Each arm of a cargo drone has a lower member that carries an inverted motor and ties the arm to the body. Distances run along the arm from the aircraft's axis, with offsets across it, in mm. The motor's axis is at 243, with four M3 threads 4 deep on a 19 mm circle at 45 degrees to the arm, and a key must reach its shaft screw through the middle. M3 bolts pass at 60 and 93 (±8.5), 77 (0), and 145 and 199 (±8.5). Spacers 12 long stand above it at 145 and 199, and a block from 55 to 99; their 2 mm pegs enter at 56.6, 97.4, 140.6, 149.4, 194.6 and 203.4. Two 3 mm dowels rise 3 from the body at 68.5 (±7.5). The motor thrusts upward with 38 N at up to 14,000 rpm, outdoors; 2,000 are needed a year.

Everything this plate meets is flat, so it is laser-cut from sheet and drilled in a jig. Beyond the spacer at 199 it carries the motor alone: 38 N x 44 mm across the 19.2 mm left beside the bolt holes gives 33 MPa. Thrust is no danger to 7075-T6; I choose it over a softer grade so that the arm stands more of a knock before it bends.

A thickness of 4 mm keeps the end's deflection near 0.11 mm and lets an M3 x 8 screw enter the motor by exactly its 4 mm. The plate is 26 mm wide and swells to a 34 mm round pad above the motor, with 6 mm blends where the two meet.

Bolt holes are 3.4 mm and peg holes 2.2 mm. The dowel holes are reamed to 3.1 mm, so scatter in the dowels' spacing doesn't jam them. That play lets the motor wander about 1.2 mm sideways at most. The plate is anodised for outdoor use.

The model, in CadQuery:

```python
"""Lower arm plate."""

import math
import cadquery as cq

ARM_R = 243  # to the motor axis
ARM_ROOT = 54  # where the plates begin
ARM_W = 26
ARM_T = 4
PAD_D, PAD_BLEND = 34, 6
PLATE_CORNER = 2
SPACER_AT = (145, 199)
SPACER_L = 12
BOLT_S = 8.5  # bolts to each side of the arm's centre line
ROOT_FROM, ROOT_TO = 55, 99  # the root block
ROOT_MIDDLE = (ROOT_FROM + ROOT_TO) / 2
ROOT_BOLTS = [(60, BOLT_S), (60, -BOLT_S), (ROOT_MIDDLE, 0)]  # through the bottom plate too
BLOCK_BOLTS = [(93, BOLT_S), (93, -BOLT_S)]
ARM_BOLTS = BLOCK_BOLTS + [(r, s) for r in SPACER_AT for s in (BOLT_S, -BOLT_S)]
PEG_HOLE = 2.2
PEG_INSET = 1.6
ARM_DOWELS = [(68.5, 7.5), (68.5, -7.5)]  # aim the arm on the bottom plate
M3_CLEAR = 3.4
DOWEL_SLIP = 3.1
MOTOR_PCD = 19
MOTOR_HOLES = [(MOTOR_PCD / 2 * math.cos(math.radians(a)), MOTOR_PCD / 2 * math.sin(math.radians(a))) for a in (45, 135, 225, 315)]
PEG_HOLES = [(r + side * (length / 2 - PEG_INSET), 0) for r, length in [(ROOT_MIDDLE, ROOT_TO - ROOT_FROM), *[(r, SPACER_L) for r in SPACER_AT]] for side in (-1, 1)]
PAD_HOLES = [(ARM_R + x, y) for x, y in MOTOR_HOLES] + [(ARM_R, 0)]  # the middle one takes a key to the shaft's retaining screw

pad = cq.Workplane("XY").center(ARM_R, 0).circle(PAD_D / 2).extrude(ARM_T)

plate = (
    cq.Workplane("XY", origin=(ARM_ROOT, 0, 0))
    .box(ARM_R - ARM_ROOT, ARM_W, ARM_T, centered=(False, True, False))
    .union(pad)
    .edges("|Z")
    .edges(cq.selectors.BoxSelector((ARM_R - PAD_D / 2, -PAD_D, -1), (ARM_R, PAD_D, ARM_T + 1)))
    .fillet(PAD_BLEND)
    .edges("|Z")
    .edges("<X")
    .fillet(PLATE_CORNER)
)

plate = (
    plate.faces(">Z")
    .workplane(origin=(0, 0, ARM_T))
    .pushPoints(ROOT_BOLTS + ARM_BOLTS + PAD_HOLES)
    .hole(M3_CLEAR)
    .pushPoints(PEG_HOLES)
    .hole(PEG_HOLE)
    .pushPoints(ARM_DOWELS)
    .hole(DOWEL_SLIP)
)

result = plate
```
